This cover closes a tray of four lead-acid batteries in a UPS bay 78 mm high. Heights are from the bay floor; x runs forward and y left from the pack's centre.

The tray's rim is at 41 mm, at both ends 49, with tongues 1.1 thick and 2.5 high flush with its inner faces. Screws, 3.5 mm: x = ±104.5 with y = -81 and 74.8; x = 217.3 with y = -62.5, -22.5 and 58.5.

Battery tops lie at 67.1 ±1.3 mm. Each carries two foam pads, 60 x 12 x 6, at y = ±67, x = ±49.3 and ±159.7; squeeze them by about a third. Wires 5 mm thick lie on the batteries: two leads at y = -44 and -39, leaving at the front, and a link at y = -20.

One M4 flange hole: y = -89, z = 66, flange at x = 209.5. The tray has the lower half of a hand grip, y = -30 to 66; complete it for 600 N. Vent at least 700 mm² through the top, holes under 4 mm. V-0, 40,000 a year.

Hydrogen, wires and foam share the 5.9 mm between the batteries and the cover's inside at 73 mm. I mould the cover in PC-ABS V0 with 2.5 mm walls and its top at 75.5 mm.

Over each pad, four close ribs end at 71.2 mm and squeeze the foam from 6 to 4.1 mm. The wires reach 72.1 mm, or 73.4 over the thickest battery, so lanes are sunk in the underside up to 73.7 mm. The leads leave by a window 15 mm wide that is open to the seam, so the cover drops over them. A rib beside it keeps them off the nearest screw.

120 vents of 3 mm give 848 mm²; 32 of them lie over the terminal gaps, where no battery can block them. Rebates take the tray's tongues with 0.25 mm play. The grip's upper half continues the two finger cells, and its bar laps behind the tray's, so both halves share the pull. A slide at the front forms the pocketed ear.

CAD program (CadQuery, mm):

```python
"""Upper shell. Vented cover with a lengthwise channel, two ribbed notches, one ear and the grip."""

import cadquery as cq
from math import cos, radians, sin, sqrt, tan

UP, DOWN = (0, 0, 1), (0, 0, -1)
FORWARD, BACK = (1, 0, 0), (-1, 0, 0)
SIDES = (-1, 1)
WALL, FLOOR, RIB = 2.5, 2, 1.5
DRAFT, FINE_DRAFT, LEAD_ANGLE = 1, 0.6, 25
LEAN, FINE_LEAN = tan(radians(DRAFT)), tan(radians(FINE_DRAFT))
END, HEIGHT = 211, 75.5
NEAR, BELT, FAR = -80.6, -86, 81.5  # side walls at the seam; the belt keys the case in its bay
BELT_Z = (22.5, 60)
SEAM, END_SEAM, RAMP_X, RAMP_PLAY = 41, 49, 188, 0.4  # the seam rises at 45 degrees near each end
CORNER_R, END_R, COVE_R, RECESS_R = 3.2, 3, 2, 1.5
CHANNEL_Y, CHANNEL_Z = (-2, 28.5), 71  # its floor meets its walls without a cove
TONGUE_T, TONGUE_H, TONGUE_PLAY, TONGUE_END_PLAY = 1.1, 2.5, 0.25, 1
TONGUE_RUNS = ((-180, -118), (-91, 91), (118, 180))
REAR_TONGUE = (-70, 70)
GAP_X, GAP = 104.5, 16.4
RECESS_W, RECESS_Y, RECESS_Z = 10.5, -76, (36, 51.5)
NOTCH_W, NOTCH_RIBS, NOTCH_LIP_Z = 11, (41.5, 55.5), 73.7
WELL_Y = (70.5, 79)  # a screw well at the far end of each notch
SIDE_SCREW_Y = (-81, 74.8)
BOSS_D = 7
CLEAR_D = 4
VENT_D, VENT_PITCH, VENT_COUNT = 3, 8, 11
VENT_ROWS = ((8.5, (52, 157.5)), (18.5, (48, 161.5)))  # y, and the middles of its groups
CROSS_VENTS, CROSS_STAGGER = (26.5, 33.5, 48, 62.5), 5
PANEL_DEPTH, ARROW_DEPTH, MARK_PANEL_L = 0.3, 0.5, 161
ARROW_X, ARROW_PANEL_W, ARROW_PANEL_Y = (-53, 152), 49, 74
ARROW_TAIL, ARROW_NECK, ARROW_TIP, ARROW_ARM, ARROW_ANGLE, ARROW_W = 40, 62, 69.5, 13, 42, 5.5
GATE_X, GATE_Y, GATE_D, DIMPLE_D = 90, (-51, 58.5), 2, 4.5
GATES = [(s * GATE_X, y) for s in SIDES for y in GATE_Y]
LABEL_R = 1
TOP_LABEL, TOP_LABEL_AT = (74, 46), (157.5, -38.5)
EAR_X, EAR_POCKET = (209.5, 217), 5.5
EAR_HOLE_Y, EAR_HOLE_Z, EAR_HOLE_D, EAR_LUG_R = 89, (7, 66), 4.8, 4.8
EAR_Y = (66, 90)
EAR_MID = 78
EAR_RIM = 1.8
STRUT_Y = 84.5
TOP_EAR_Z, TOP_EAR_INNER, TOP_EAR_BARS = (49.5, 72.5), (69.5, 72.5), (59.8, 63.5, 67.3)
GRIP_X, GRIP_Y, GRIP_TOP, BAR_EDGE = 225.5, (-30, 66), 58, 1.6
GRIP_RIBS = (-16.5, 18, 52.5)
FINGER_CELLS = [(a + RIB / 2, b - RIB / 2) for a, b in zip(GRIP_RIBS, GRIP_RIBS[1:])]  # two fingers each, from above
CELL_R = 2
GUSSET_TOP, GUSSET_FLAT = 68, 4.5
LUG_X = 222
LUG_Y = -62.5
LUG_W = 11
LUG_R = 2.5
FRONT_SCREWS = [(217.3, y) for y in (LUG_Y, -22.5, 58.5)]
FLANGE_Z = END_SEAM + WALL
WINDOW_Y = (-49, -34)
GUARD_X, GUARD_TOP, GUARD_COVE = 213.5, 71.5, 4  # a rib between the leads and the lug's screw
LANE_TOP, LINK_Y, LINK_LANE_W = 73.7, -20, 9  # lanes in the cover for the wires
BATTERY_H = 94
BATTERY_W = 65
TAPE = (50, 100, 0.1)  # double-sided, under each battery
BATTERY_TOP = FLOOR + TAPE[2] + BATTERY_W
BATTERY_X = [s * GAP_X + t * (GAP + BATTERY_H) / 2 for s in SIDES for t in SIDES]
PAD, PAD_Y = (60, 12, 6), (-67, 67)  # foam on the batteries
PAD_SQUEEZE, PAD_RIBS, PAD_RIB_PITCH = 1.9, 4, 3.5  # close ribs of the cover press each pad all over
PADS = [(x, y) for x in BATTERY_X for y in PAD_Y]


def around(middle, size):
    return middle - size / 2, middle + size / 2


def gather(parts):
    """One Workplane that holds all these parts."""
    return cq.Workplane(obj=cq.Compound.makeCompound([part.val() for part in parts]))


def block(xs, ys, zs, way=UP, radius=0, draft=DRAFT):
    """A block between these limits, which narrows by its draft along way, up or down."""
    (x0, x1), (y0, y1), (z0, z1) = sorted(xs), sorted(ys), sorted(zs)
    base = cq.Plane(((x0 + x1) / 2, (y0 + y1) / 2, z0 if way == UP else z1), (1, 0, 0), way)
    outline = cq.Sketch().rect(x1 - x0, y1 - y0)
    if radius:
        outline = outline.vertices().fillet(radius)
    return cq.Workplane(base).placeSketch(outline).extrude(z1 - z0, taper=draft)


def peg(at, way, diameter, length, draft=FINE_DRAFT):
    """A boss or core pin, which narrows by its draft along way."""
    return cq.Workplane(cq.Plane(at, normal=way)).circle(diameter / 2).extrude(length, taper=draft)


def across(points):
    """An outline in x and z, drawn right across the case."""
    return cq.Workplane("XZ", origin=(0, 2 * FAR, 0)).polyline(points).close().extrude(4 * FAR)


def beyond_seam(z):
    """All that lies between the stepped seam and the height z. The upper shell's ramps stand clear."""
    ramp = RAMP_X if z > SEAM else RAMP_X - RAMP_PLAY
    half = [(ramp, SEAM), (ramp + END_SEAM - SEAM, END_SEAM), (1.5 * END, END_SEAM), (1.5 * END, z)]
    return across(half + [(-x, h) for x, h in reversed(half)])


def wall_y(y, z):
    """Where the side wall that has y at the seam lies at height z."""
    return y - LEAN * abs(z - SEAM) * (1 if y > 0 else -1)


def wall_x(z):
    return END - LEAN * abs(z - END_SEAM)


def hull(section, inset):
    """The rounded section (y, z, radius) drawn between the drafted end walls, moved in by inset."""
    open_z = section[0][1]
    points = [(y, z) for y, z, _ in section]
    outline = cq.Sketch().polygon([*points, points[0]])
    for y, z, radius in section:
        if radius:
            outline = outline.vertices(cq.selectors.NearestToPointSelector((y, z, 0))).fillet(radius).reset()
    if inset:
        outline = outline.wires().offset(-inset, mode="i").reset()
    part = cq.Workplane("YZ", origin=(-END - WALL, 0, 0)).placeSketch(outline).extrude(2 * (END + WALL))
    x, lean = wall_x(HEIGHT) - inset, LEAN * HEIGHT
    part = part.intersect(across([(x + lean, 0), (x - lean, 2 * HEIGHT), (lean - x, 2 * HEIGHT), (-x - lean, 0)]))
    rims = part.faces("<X or >X").edges().filter(lambda e: abs(e.Center().z - open_z) > inset + 1)
    return rims.fillet(END_R - inset)


def on_mouth(at, x):
    """Whether the edge with this centre is one where the recess at x opens to the outside."""
    if abs(at.x - x) > RECESS_W or at.y > RECESS_Y + 1:
        return False
    if at.z < RECESS_Z[1] + 0.1:
        return at.y < BELT + 1
    return at.y < NEAR + 1 or at.z > HEIGHT - CORNER_R


def upper_body(inset=0):
    """The upper shell's outside, or with inset the room in it."""
    z, rim, thin = BELT_Z[1], SEAM - 2 * WALL, min(inset, RIB)
    spread, flare = LEAN * (SEAM - rim), LEAN * (HEIGHT - CHANNEL_Z)
    section = [(BELT - spread, rim, 0), (FAR + spread, rim, 0), (wall_y(FAR, HEIGHT), HEIGHT, CORNER_R),
               (CHANNEL_Y[1] + flare, HEIGHT, CORNER_R), (CHANNEL_Y[1], CHANNEL_Z, 0),
               (CHANNEL_Y[0], CHANNEL_Z, 0), (CHANNEL_Y[0] - flare, HEIGHT, CORNER_R),
               (wall_y(NEAR, HEIGHT), HEIGHT, CORNER_R), (wall_y(NEAR, z), z, COVE_R), (wall_y(BELT, z), z, CORNER_R)]
    part = hull(section, inset)
    for s in SIDES:
        x, top = s * GAP_X, HEIGHT + 1
        part = part.cut(block(around(x, NOTCH_W + 2 * inset), (CHANNEL_Y[1] - 2 * WALL, FAR + WALL), (CHANNEL_Z - inset, top), DOWN))
        if not inset:
            lips = part.edges().filter(lambda e: abs(e.Center().x - x) < NOTCH_W and e.Center().z > CHANNEL_Z + 0.1)
            part = lips.fillet(END_R)
        ys = (RECESS_Y + thin, RECESS_Y - 2 * RECESS_W)
        part = part.cut(block(around(x, RECESS_W + 2 * thin), ys, (RECESS_Z[1] - inset, top), DOWN, COVE_R + thin, FINE_DRAFT))
        if not inset:
            part = part.edges().filter(lambda e: on_mouth(e.Center(), x)).fillet(RECESS_R)
        ys = (WELL_Y[0] - thin, WELL_Y[1] + 2 * inset)
        part = part.cut(block(around(x, RECESS_W + 2 * thin), ys, (RECESS_Z[1] - inset, CHANNEL_Z), DOWN, COVE_R + thin, FINE_DRAFT))
    return part


def ear_cell(points):
    """A pocket in the ear's front, with this outline in y and z."""
    return cq.Workplane("YZ", origin=(EAR_X[1], 0, 0)).polyline(points).close().extrude(-EAR_POCKET, taper=FINE_DRAFT)


def top_ear():
    """A lattice ear on the far side."""
    (z0, z1), (y0, waist), y1, bar = TOP_EAR_Z, TOP_EAR_INNER, EAR_Y[1], TOP_EAR_BARS[0]
    hole_z, thick = EAR_HOLE_Z[1], EAR_X[1] - EAR_X[0]
    outline = [(waist, z0), (y1, z0), (y1, z1), (y0, z1), (y0, bar), (waist, bar - waist + y0)]
    face = cq.Sketch().polygon([*outline, outline[0]]).vertices().fillet(1)
    part = cq.Workplane("YZ", origin=(EAR_X[0], 0, 0)).placeSketch(face).extrude(thick, taper=DRAFT)
    part = part.union(peg((EAR_X[0], EAR_HOLE_Y, hole_z), FORWARD, 2 * EAR_LUG_R, thick, DRAFT))
    # the drafted plane of the ear's back leans forward from its foot
    lean, behind = FINE_LEAN * z0, EAR_X[0] - WALL
    part = part.cut(across([(EAR_X[0] - lean, 0), (EAR_X[0] + lean, 2 * z0), (behind, 2 * z0), (behind, 0)]))

    # cells between the ribs
    half = RIB / 2
    inner, outer = (y0 + EAR_RIM, EAR_MID - half), (EAR_MID + half, y1 - EAR_RIM)
    rooms = [(ys, (z0 + EAR_RIM, bar - half))
             for ys in ((waist + EAR_RIM, EAR_MID - half), (EAR_MID + half, STRUT_Y - half), (STRUT_Y + half, y1 - EAR_RIM))]
    ceilings = [z - half for z in TOP_EAR_BARS[1:]] + [z1 - EAR_RIM]
    rooms += [(ys, (z + half, ceiling)) for z, ceiling in zip(TOP_EAR_BARS, ceilings) for ys in (inner, outer)]
    # the cell at the waist widens along the slope
    y, z, leg = EAR_MID - half, bar - half, EAR_MID - y0 - RIB - EAR_RIM * sqrt(2)
    cells = ear_cell([(y - leg, z), (y, z - leg), (y, z)])
    cells = cells.union(gather([ear_cell([(a, c), (b, c), (b, d), (a, d)]) for (a, b), (c, d) in rooms]))
    hub_d = EAR_HOLE_D + 2 * RIB + 2 * EAR_POCKET * FINE_LEAN
    cells = cells.cut(peg((EAR_X[1] - EAR_POCKET, EAR_HOLE_Y, hole_z), FORWARD, hub_d, EAR_POCKET))
    return part.cut(cells).cut(peg((EAR_X[1], EAR_HOLE_Y, hole_z), BACK, EAR_HOLE_D, 2 * EAR_POCKET))


def tongues(play=0, end_play=0):
    """The lower shell's tongues, or with play the upper shell's rebates."""
    height, thick = TONGUE_H + 2 * play, TONGUE_T + play
    out = []
    for x0, x1 in TONGUE_RUNS:
        for inner, way in ((BELT + WALL, -1), (FAR - WALL, 1)):
            out.append(block((x0 - end_play, x1 + end_play), (inner - way * 2 * play, inner + way * thick), (SEAM, SEAM + height)))
    rear = (-END + WALL + 2 * play, -END + WALL - thick)
    return out + [block(rear, (REAR_TONGUE[0] - end_play, REAR_TONGUE[1] + end_play), (END_SEAM, END_SEAM + height))]


def laps():
    """The tongues by which the upper half of the grip's bar leans on the lower."""
    xs = (GRIP_X - WALL, GRIP_X - WALL + TONGUE_T)
    return [block(xs, (a + CELL_R, b - CELL_R), (END_SEAM - TONGUE_H, END_SEAM), DOWN) for a, b in FINGER_CELLS]


def finger_cells(zs):
    return [block((END - 2 * WALL, GRIP_X - WALL), ys, zs, DOWN, CELL_R, FINE_DRAFT) for ys in FINGER_CELLS]


SIDE_SCREWS = [(s * GAP_X, y) for s in SIDES for y in SIDE_SCREW_Y]
ROOT_X = END - RIB  # what stands on the front wall starts inside it


def upper_front():
    """What the upper shell carries on its front wall: screw lug, and the ribbed upper half of the grip."""
    y0, y1 = GRIP_Y
    slope = across([(END + GUSSET_FLAT, GUSSET_TOP), (GRIP_X, GRIP_TOP), (GRIP_X + 1, GRIP_TOP), (GRIP_X + 1, HEIGHT), (END + GUSSET_FLAT, HEIGHT)])
    part = gather([block((ROOT_X, GRIP_X), around(y, RIB), (END_SEAM, GUSSET_TOP), draft=FINE_DRAFT)
                   for y in (y0 + RIB / 2, GRIP_RIBS[0])]).cut(slope)
    last = block((ROOT_X, GRIP_X), (y1 - RIB, y1), (END_SEAM, GRIP_TOP), draft=FINE_DRAFT)
    part = part.union(last.edges(">Z").edges(">X").fillet(LUG_R))
    part = part.union(block((ROOT_X, GRIP_X), (GRIP_RIBS[0], GRIP_RIBS[-1] + RIB / 2), (END_SEAM, GRIP_TOP), draft=FINE_DRAFT))
    part = part.union(block((ROOT_X, GRIP_X), GRIP_Y, (END_SEAM, FLANGE_Z), draft=FINE_DRAFT))
    part = part.cut(gather(finger_cells((END_SEAM, GRIP_TOP))))
    part = part.cut(gather([block((END - 2 * WALL, GRIP_X - BAR_EDGE), ys, (GRIP_TOP - WALL, GRIP_TOP), DOWN, CELL_R, LEAD_ANGLE) for ys in FINGER_CELLS]))
    part = part.union(gather(laps()))

    lug = block((ROOT_X, LUG_X), around(LUG_Y, LUG_W), (END_SEAM, FLANGE_Z))
    lug = lug.faces(">X").edges().filter(lambda e: abs(e.Center().z - (END_SEAM + FLANGE_Z) / 2) < 1).fillet(LUG_R)

    edge = LUG_Y + LUG_W / 2
    ys, foot = (edge - 0.5, edge + RIB), FLANGE_Z + RIB
    guard = block((ROOT_X, GUARD_X), ys, (END_SEAM, GUARD_TOP), draft=FINE_DRAFT)
    guard = guard.union(block((ROOT_X, LUG_X - LUG_R), ys, (END_SEAM, foot), draft=FINE_DRAFT))
    for z, radius in ((foot, GUARD_COVE), (GUARD_TOP, RIB)):
        guard = guard.edges(cq.selectors.NearestToPointSelector((GUARD_X, sum(ys) / 2, z))).fillet(radius)
    return [part, lug, guard]


def window():
    """The leads' way out, open to the seam so that the shell drops over them."""
    return block((END - 2 * WALL, END + WALL), WINDOW_Y, (SEAM, LANE_TOP))


def vents():
    """Rows along the channel, and staggered rows across the terminals."""
    rows = [(s * middle + (k - VENT_COUNT // 2) * VENT_PITCH, y) for y, middles in VENT_ROWS for middle in middles for s in SIDES for k in range(VENT_COUNT)]
    return rows + [(s * (GAP_X + t * CROSS_STAGGER / 2), side * (y + CROSS_STAGGER * (t == side)))
                   for s in SIDES for t in SIDES for side in SIDES for y in CROSS_VENTS]


part = upper_body().cut(upper_body(WALL))
ribs = []
for s in SIDES:
    span, zs = around(s * GAP_X, NOTCH_W + 2 * END_R), (CHANNEL_Z - 1, HEIGHT - 0.1)
    ribs += [block(span, around(y, RIB), zs) for y in NOTCH_RIBS]
    ribs.append(block(span, (WELL_Y[1], WELL_Y[1] + RIB), (CHANNEL_Z - 1, NOTCH_LIP_Z)))
part = part.union(gather(ribs))
part = part.union(gather([peg((*at, RECESS_Z[1] - 1), DOWN, BOSS_D, RECESS_Z[1] - SEAM) for at in SIDE_SCREWS]))
part = part.union(gather([block(around(s * GAP_X, BOSS_D - 2), (SIDE_SCREW_Y[1], FAR - 1), (SEAM - 1, RECESS_Z[1] - 1), DOWN) for s in SIDES]))
part = part.cut(beyond_seam(0))
part = part.cut(gather([*tongues(TONGUE_PLAY, TONGUE_END_PLAY), window()]))
part = part.union(gather([top_ear().mirror("XZ"), *upper_front()]))
part = part.cut(gather([peg((*at, SEAM), UP, CLEAR_D + 0.2, RECESS_Z[1] - SEAM + 0.1) for at in SIDE_SCREWS]))
part = part.cut(gather([peg((*at, END_SEAM), UP, CLEAR_D, WALL + 0.1) for at in FRONT_SCREWS]))
lanes = [((-GAP_X - GAP / 2, END - 1.5 * WALL), WINDOW_Y), (around(0, 2 * GAP_X + GAP), around(LINK_Y, LINK_LANE_W))]
part = part.cut(gather([block(xs, ys, (CHANNEL_Z, LANE_TOP)) for xs, ys in lanes]))
zs = (BATTERY_TOP + PAD[2] - PAD_SQUEEZE, HEIGHT - 1)
part = part.union(gather([block(around(x, PAD[0]), around(y + (k - (PAD_RIBS - 1) / 2) * PAD_RIB_PITCH, RIB), zs, DOWN)
                          for x, y in PADS for k in range(PAD_RIBS)]))

# the sunk panel for the marks, the label's seat and the gate dimples
top = cq.Workplane("XY", origin=(0, 0, HEIGHT))
zs = (HEIGHT - PANEL_DEPTH, HEIGHT)
marks = block(around(0, MARK_PANEL_L), (NEAR, 0), zs, draft=0)
seat = block(around(TOP_LABEL_AT[0], TOP_LABEL[0] + 2), around(TOP_LABEL_AT[1], TOP_LABEL[1] + 2), zs, radius=LABEL_R, draft=0)
dimples = top.pushPoints(GATES).circle(DIMPLE_D / 2).circle(GATE_D / 2).extrude(-PANEL_DEPTH)
part = part.cut(marks).cut(seat).cut(dimples)

# release arrows, raised in sunk panels
for x in ARROW_X:
    panel = block(around(x, ARROW_PANEL_W), (CHANNEL_Y[1], ARROW_PANEL_Y), (HEIGHT - ARROW_DEPTH, HEIGHT), draft=0)
    shaft = top.pushPoints([(x, (ARROW_TAIL + ARROW_NECK) / 2)]).slot2D(ARROW_NECK - ARROW_TAIL + ARROW_W, ARROW_W, 90)
    panel = panel.cut(shaft.extrude(-ARROW_DEPTH))
    for s in SIDES:
        turn = radians(s * ARROW_ANGLE)
        middle = (x + ARROW_ARM / 2 * sin(turn), ARROW_TIP - ARROW_ARM / 2 * cos(turn))
        arm = top.pushPoints([middle]).slot2D(ARROW_ARM + ARROW_W, ARROW_W, 90 + s * ARROW_ANGLE)
        panel = panel.cut(arm.extrude(-ARROW_DEPTH))
    part = part.cut(panel)

part = part.cut(top.pushPoints(vents()).circle(VENT_D / 2).extrude(CHANNEL_Z - WALL - HEIGHT))

result = part
```
